- Fixed axle of a driven robot wheel, held at one end. z runs from the wheel's middle toward the chassis.
- Chassis: washer 19 x 34 x 3, then a 10 mm plate from z = 43.5 with an 18.2 x 14.1 slot, a 3.5 mm lock washer and an M18 x 1.5 nut, 15 high.
- Bearings with turning outer rings: 25 x 47 x 12 from z = 20, held by a snap ring; 17 x 35 x 10 from z = -19 to -9, with a 0.7 mm wave washer inboard.
- Stator hub: bore 20, z = -5 to 9, with a 6 x 6 x 12 key and a circlip.
- Lip seal 25 x 32 x 5 from z = 34.
- A 6.5 mm lead enters at the chassis end with a 9.6 mm rubber seal. Ten wires leave sideways between stator and front bearing; four run on to an encoder, held by two M2 screws at radius 5.5 on the end, z = -20.
- Load: 750 N at z = 0, tripled on sills; a side push of 375 N at the floor, 103 mm below the axis; torque 18 N m.
- 20,000 a year.

Bending decides the steel. 750 N x 43.5 mm is 33 N m at the plate. There the 16.2 mm thread root, the 14 mm flats and the 8 mm bore leave a modulus of about 325 mm³ at the flats' corners: 100 MPa, and 301 MPa on a sill. The side push adds 375 x 103 = 39 N m, or 119 MPa. Toughened 42CrMo4 takes the sum.

It is turned from bar, and the bearing seats, the stator's seat and the seal track are ground. Both bearing seats are 0.01 mm under the bore, so the rings slide on. The stator's seat is 20.02 mm, for a light press. The seal track is 24.9 mm, so the front bearing passes without scoring it.

The 30 mm collar stops both stator and bearing, and is 11 mm long, enough for the 7.5 mm wire hole. The bore steps from 9 to 8 mm at z = 62 to seat the lead's seal, then to 6 mm for the encoder's wires. A notch 8 mm wide at the tip lets the lead turn aside.

CAD program (CadQuery, mm):

```python
"""Shaft."""

from math import radians, tan
import cadquery as cq

LEAD_IN = 0.5
FRONT_BEARING, FRONT_BEARING_Z = (25, 47, 12), 20  # 6005
BLIND_BEARING, BLIND_BEARING_Z = (17, 35, 10), -19  # 6003
BEARING_SLIP = 0.01  # g6: the inner rings stand still under the load, and slide on with no force on the balls
SEAL_TRACK_D, SEAL_TRACK_Z = 24.9, 34.3  # within DIN 3760's 25 h11, and under the bearing's bore, so that the bearing can't score it
SEAL_LEAD_IN, SEAL_LEAD_IN_L = 0.7, 1.5
WAVE_GAP = 0.7
SNAP_RING = (24.3, 27.3, 1.2)  # SW 25: groove, outside, width; it has no lugs, and passes the seal's seat
CIRCLIP_GROOVE_D = 19
RING_GROOVE_W = 1.3
SHAFT_END_Z, COLLAR_Z = -20, 9
SHAFT_SHOULDER_Z, TIP_Z = 40.5, 90
CARRIER_SEAT_D, CARRIER_PRESS, COLLAR_D = 20, 0.02, 30
UNDERCUT_W, UNDERCUT_H = 1.5, 0.25  # beside the ground seats
THREAD_D = 18
TIP_CHAMFER = 1
FLATS, FLATS_RUNOUT_R = 14, 2.8
BORE_D, NOTCH_W, NOTCH_DEPTH = 9, 8, 12
NOTCH_FLARE_R = 2  # rounds the notch's mouth
INNER_BORE_D, BORE_STEP_Z, WIRE_BORE_D = 8, 62, 6  # the step seats the lead's seal; the encoder's wires run on through the last
LEAD_HOLE_D, LEAD_HOLE_Z = 7.5, 14.5
KEY_W = 6
KEY_L = 12
KEY_Z = 2
KEY_DEPTH = 3.5
WASHER = (19, 34, 3)  # ISO 7089, M18
CARRIER_HUB_Z = -5
POSTS = 2
POST_R = 5.5
BOARD_SCREW_D = 2
BOARD_TAP_DRILL_D = 1.6
BOARD_TAP_DEPTH = 4.5
BOARD_DRILL_DEPTH = 6
CHASSIS_Z = SHAFT_SHOULDER_Z + WASHER[2]  # where the chassis plate bears, and the flats begin
BLIND_SHOULDER_Z = BLIND_BEARING_Z + BLIND_BEARING[2] + WAVE_GAP
SNAP_RING_Z, CIRCLIP_Z = FRONT_BEARING_Z + FRONT_BEARING[2], CARRIER_HUB_Z - RING_GROOVE_W  # where their grooves begin


def section(corners):
    """A half section in the XZ plane through (r, z) corners."""
    return cq.Workplane("XZ").polyline(corners).close()


def screw_hole(d, drill_d, tap_depth, drill_depth):
    """A tapped hole down from z = 0: thread, the rest of the tap drill's hole, and its point."""
    return section([(0, 0), (d / 2, 0), (d / 2, -tap_depth), (drill_d / 2, -tap_depth), (drill_d / 2, -drill_depth),
                    (0, -drill_depth - drill_d / 2 * tan(radians(20)))]).revolve(360, (0, 0, 0), (0, 1, 0))


def shaft_outline():
    """(r, z) from the blind end to the tip."""
    blind, seat, collar, front, track, thread = (d / 2 for d in (BLIND_BEARING[0] - BEARING_SLIP, CARRIER_SEAT_D + CARRIER_PRESS, COLLAR_D, FRONT_BEARING[0] - BEARING_SLIP, SEAL_TRACK_D, THREAD_D))
    groove = lambda r, floor, z, width: [(r, z), (floor, z), (floor, z + width), (r, z + width)]
    undercut = lambda r, z: groove(r, r - UNDERCUT_H, z, UNDERCUT_W)
    return [(blind - LEAD_IN, SHAFT_END_Z), (blind, SHAFT_END_Z + 2 * LEAD_IN),
            *undercut(blind, BLIND_SHOULDER_Z - UNDERCUT_W)[:3], (seat - 0.3, BLIND_SHOULDER_Z), (seat, BLIND_SHOULDER_Z + LEAD_IN),
            *groove(seat, CIRCLIP_GROOVE_D / 2, CIRCLIP_Z, RING_GROOVE_W),
            *undercut(seat, COLLAR_Z - UNDERCUT_W)[:3], (collar - LEAD_IN, COLLAR_Z), (collar, COLLAR_Z + LEAD_IN), (collar, FRONT_BEARING_Z - LEAD_IN), (collar - LEAD_IN, FRONT_BEARING_Z),
            *undercut(front, FRONT_BEARING_Z)[1:], *groove(front, SNAP_RING[0] / 2, SNAP_RING_Z, RING_GROOVE_W), (front, SEAL_TRACK_Z),
            (track, SEAL_TRACK_Z), (track, SHAFT_SHOULDER_Z - SEAL_LEAD_IN_L), (track - SEAL_LEAD_IN, SHAFT_SHOULDER_Z),
            (thread, SHAFT_SHOULDER_Z), (thread, TIP_Z - TIP_CHAMFER), (thread - TIP_CHAMFER, TIP_Z)]


bore_end, mouth, inner, wires = LEAD_HOLE_Z - INNER_BORE_D / 2, BORE_D / 2, INNER_BORE_D / 2, WIRE_BORE_D / 2
inside = [(mouth + LEAD_IN, TIP_Z), (mouth, TIP_Z - LEAD_IN), (mouth, BORE_STEP_Z), (inner, BORE_STEP_Z), (inner, bore_end), (wires, bore_end - (inner - wires) * tan(radians(20))),
          (wires, SHAFT_END_Z + LEAD_IN), (wires + LEAD_IN, SHAFT_END_Z)]
hole = screw_hole(BOARD_SCREW_D, BOARD_TAP_DRILL_D, BOARD_TAP_DEPTH, BOARD_DRILL_DEPTH)
holes = (
    cq.Workplane(cq.Plane((0, 0, SHAFT_END_Z), (1, 0, 0), (0, 0, -1)))
    .polarArray(POST_R, 0, 360, POSTS)
    .eachpoint(lambda loc: hole.val().moved(loc), True)
)
flats = (  # which take the motor's torque in the chassis slot
    cq.Workplane("XZ")
    .pushPoints([(s * (FLATS / 2 + FLATS_RUNOUT_R), CHASSIS_Z + TIP_Z / 2) for s in (1, -1)])
    .slot2D(TIP_Z + 2 * FLATS_RUNOUT_R, 2 * FLATS_RUNOUT_R, 90)
    .extrude(THREAD_D, both=True)
)

# in the ZX plane, sketch x runs along the shaft
half_w = NOTCH_W / 2
notch_arc_z = TIP_Z - NOTCH_DEPTH + half_w
notch = (  # lets the lead turn aside
    cq.Workplane("ZX")
    .moveTo(TIP_Z, THREAD_D / 2)
    .lineTo(TIP_Z, half_w + NOTCH_FLARE_R)
    .tangentArcPoint((TIP_Z - NOTCH_FLARE_R, half_w), relative=False)
    .lineTo(notch_arc_z, half_w)
    .tangentArcPoint((notch_arc_z, -half_w), relative=False)
    .lineTo(TIP_Z - NOTCH_FLARE_R, -half_w)
    .tangentArcPoint((TIP_Z, -half_w - NOTCH_FLARE_R), relative=False)
    .lineTo(TIP_Z, -THREAD_D / 2)
    .lineTo(TIP_Z + NOTCH_DEPTH, -THREAD_D / 2)
    .lineTo(TIP_Z + NOTCH_DEPTH, THREAD_D / 2)
    .close()
    .extrude(THREAD_D)
)
keyway = (
    cq.Workplane("ZX", origin=(0, CARRIER_SEAT_D / 2 - KEY_DEPTH, 0))
    .center(KEY_Z, 0)
    .slot2D(KEY_L, KEY_W)
    .extrude(KEY_W)
)
lead_hole = cq.Workplane("ZX").center(LEAD_HOLE_Z, 0).circle(LEAD_HOLE_D / 2).extrude(-COLLAR_D)

result = (
    section(shaft_outline() + inside)
    .revolve(360, (0, 0, 0), (0, 1, 0))
    .cut(holes)
    .cut(flats)
    .cut(notch)
    .cut(keyway)
    .cut(lead_hole)
)
```
